Needed: 3,000 uprights a year, each between a sideboard's left door bay and its drawers. Its faces show only when a front is open, and the lacquer booth is overloaded.

Heights are from the bottom board, depths from a plane 2 mm behind the fronts.

- Top panel at 590; back at depth 377, held by five 3 mm screws at heights 90.5, 186.5, 282.5, 378.5 and 474.5.
- A rail and a strip cross in front, unbroken, from height 505 to 590 and back to depth 16. The rail's lower rear edge has a 6 mm radius.
- Top and bottom: 6 mm dowels at depths 118.5 and 274.5, bolts or screws at 86.5 and 306.5.
- Left: 5 mm shelf pins, depths 37 and 325, heights 240, 272, 304.
- Right: drawer slides, screws at depths 37 and 293, heights 70, 257, 444. Two short rails, depth 8.5: bolts at heights 151 and 338, dowels at 183 and 370.
- No leg stands below: 440 N must pass into the back.

Melamine-faced MDF, 15 mm thick, comes white and keeps this board out of the lacquer booth. It is sawn, then bored and notched on the router. The board is 376 mm deep, which leaves 1 mm at the front for an edge band.

The notch is 85 mm high and ends at depth 16.5, so the rail and strip have 0.5 mm of play behind them. Its 6 mm corner is one the router can cut, and it matches the rail's radius.

Shelf holes are 8 mm deep and slide pilots 12.5 mm. Together that is more than the board's 15 mm, so they must not line up. The slide holes at height 257 fall between the pins at 240 and 272, at least 15 mm from either.

Five pilots in the rear edge share the 440 N at 88 N a screw. The cams for the top face the door bay, clear of the slides.

CAD program (OpenSCAD, mm):

```openscad
// Left divider. z = 0 is the bottom board's upper face; y = 0 lies at depth 180, and y grows towards the back.

$fn = 96;
EPS = 0.01;

DEPTH = 400;
HEIGHT = 740;
LEFT = -1;
BOARD = 15;
TOP_T = 40;
LEG_H = 120;
THIN = 3;    // back and drawer bottoms
BAND_T = 1;  // the edge band of the faced boards
FRONT_T = 18;
FRONT_PLAY = 2;
FLOOR_Z = LEG_H + BOARD;
CEILING_Z = HEIGHT - TOP_T;
UPRIGHT_H = CEILING_Z - FLOOR_Z;
FACE_Y = -DEPTH / 2 + FRONT_T + FRONT_PLAY;
REAR_Y = DEPTH / 2 - THIN;
STRIP_T = TOP_T - BOARD;
STRIP_W = 36;
PANEL_Z = HEIGHT - BOARD;
DIVIDER_H = PANEL_Z - FLOOR_Z;
CROSS_Y = (STRIP_W - THIN) / 2;
FRONT_H = 163;
CHANNEL = 24;
DRAWER_PITCH = FRONT_H + CHANNEL;
FRONT_Z = [for (n = [3, 2, 1]) CEILING_Z - n * DRAWER_PITCH];
RAIL_H = 60;
RAIL_SETBACK = 1;
RAIL_LAP = 6;
RAIL_Y = FACE_Y + RAIL_SETBACK + BOARD / 2;
DRAWER_RAIL_Z = [for (i = [1, 2]) FRONT_Z[i] + RAIL_LAP - RAIL_H / 2];
// the dividers' seat for the top rail
NOTCH_W = RAIL_SETBACK + BOARD + 0.5;
NOTCH_H = RAIL_H + STRIP_T;
NOTCH_R = 6;
SYSTEM = 32;
SETBACK = 37;
PAIR = [-SYSTEM / 2, SYSTEM / 2];
CAM_D = 15;
CAM_SET = 34;
BOLT_HOLE = 7;
DOWEL_D = 6;
DOWEL_IN_FACE = 12;
DOWEL_IN_EDGE = 20;
PILOT_3 = 2;
PILOT_35 = 2.5;
PILOT_4 = 3;
PILOT_DEPTH = 12;
EDGE_PILOT_DEPTH = 27;
FIX_Y = [CROSS_Y - 110, CROSS_Y + 110];
DOWEL_Y = [FIX_Y[0] + SYSTEM, FIX_Y[1] - SYSTEM];
BACK_SCREW_L = 20;
BACK_PILOT_DEPTH = BACK_SCREW_L - THIN + 1;
BACK_SCREW_Z = [for (n = [-2:2]) FLOOR_Z + UPRIGHT_H / 2 + n * 3 * SYSTEM];
PIN_D = 5;
PIN_L = 8;
PIN_Z = 407;
PIN_Y = [FACE_Y + SETBACK, FACE_Y + SETBACK + 9 * SYSTEM];
BOX_Z = 14;
SLIDE_Z = 52;
SLIDE_SCREW_Y = [SETBACK, SETBACK + 8 * SYSTEM];
CAM_DEPTH = 12;

// A blind hole from z = 0 upwards, open at the bottom.
module bore(d, depth) {
    translate([0, 0, -EPS])
        cylinder(d = d, h = depth + EPS);
}

// Blind holes into an upright's left (-1) or right (1) face.
module face_bore(face, points, d, depth) {
    for (p = points)
        translate([face * BOARD / 2, p[0], p[1]])
            rotate([0, -face * 90, 0])
                bore(d, depth);
}

// Blind holes up into an upright's bottom edge.
module bottom_bore(ys, d, depth) {
    for (y = ys)
        translate([0, y, 0])
            bore(d, depth);
}

// Blind holes down into an upright's top edge.
module top_bore(height, ys, d, depth) {
    for (y = ys)
        translate([0, y, height])
            rotate([180, 0, 0])
                bore(d, depth);
}

// Blind holes into an upright's rear edge.
module rear_bore(zs, d, depth) {
    for (z = zs)
        translate([0, REAR_Y, z])
            rotate([90, 0, 0])
                bore(d, depth);
}

// A point on an upright's face, z above the floor.
function spot(y, z) = [y, z - FLOOR_Z];

// The board with its shelf, back, top and bottom holes.
module upright(shelf_face, front_y, height) {
    pins = [for (y = PIN_Y, n = [-1:1]) spot(y, PIN_Z + n * SYSTEM)];
    back_screws = [for (z = BACK_SCREW_Z) z - FLOOR_Z];
    cams = [for (y = FIX_Y) [y, height - CAM_SET]];

    difference() {
        translate([-BOARD / 2, front_y, 0])
            cube([BOARD, REAR_Y - front_y, height]);
        face_bore(shelf_face, pins, PIN_D, PIN_L);
        rear_bore(back_screws, PILOT_3, BACK_PILOT_DEPTH);
        bottom_bore(DOWEL_Y, DOWEL_D, DOWEL_IN_EDGE);
        top_bore(height, DOWEL_Y, DOWEL_D, DOWEL_IN_EDGE);
        bottom_bore(FIX_Y, PILOT_4, EDGE_PILOT_DEPTH);
        top_bore(height, FIX_Y, BOLT_HOLE, CAM_SET);
        face_bore(shelf_face, cams, CAM_D, CAM_DEPTH);
    }
}

hand = LEFT;

module notch() {
    translate([0, FACE_Y, DIVIDER_H])
        rotate([90, 0, 90])
            linear_extrude(height = 2 * BOARD, center = true)
                offset(r = NOTCH_R)
                    offset(delta = -NOTCH_R)
                        square([2 * NOTCH_W, 2 * NOTCH_H], center = true);
}

slide_screws = [for (y = SLIDE_SCREW_Y, z = FRONT_Z) spot(FACE_Y + y, z + BOX_Z + SLIDE_Z)];

// Each short rail takes a cam bolt and, above it, a dowel.
rail_bolts = [for (z = DRAWER_RAIL_Z) spot(RAIL_Y, z + PAIR[0])];
rail_dowels = [for (z = DRAWER_RAIL_Z) spot(RAIL_Y, z + PAIR[1])];

module divider() {
    difference() {
        upright(hand, FACE_Y + BAND_T, DIVIDER_H);
        notch();
        face_bore(-hand, slide_screws, PILOT_35, PILOT_DEPTH + 0.5);
        face_bore(-hand, rail_bolts, PILOT_4, PILOT_DEPTH);
        face_bore(-hand, rail_dowels, DOWEL_D, DOWEL_IN_FACE);
    }
}

divider();
```
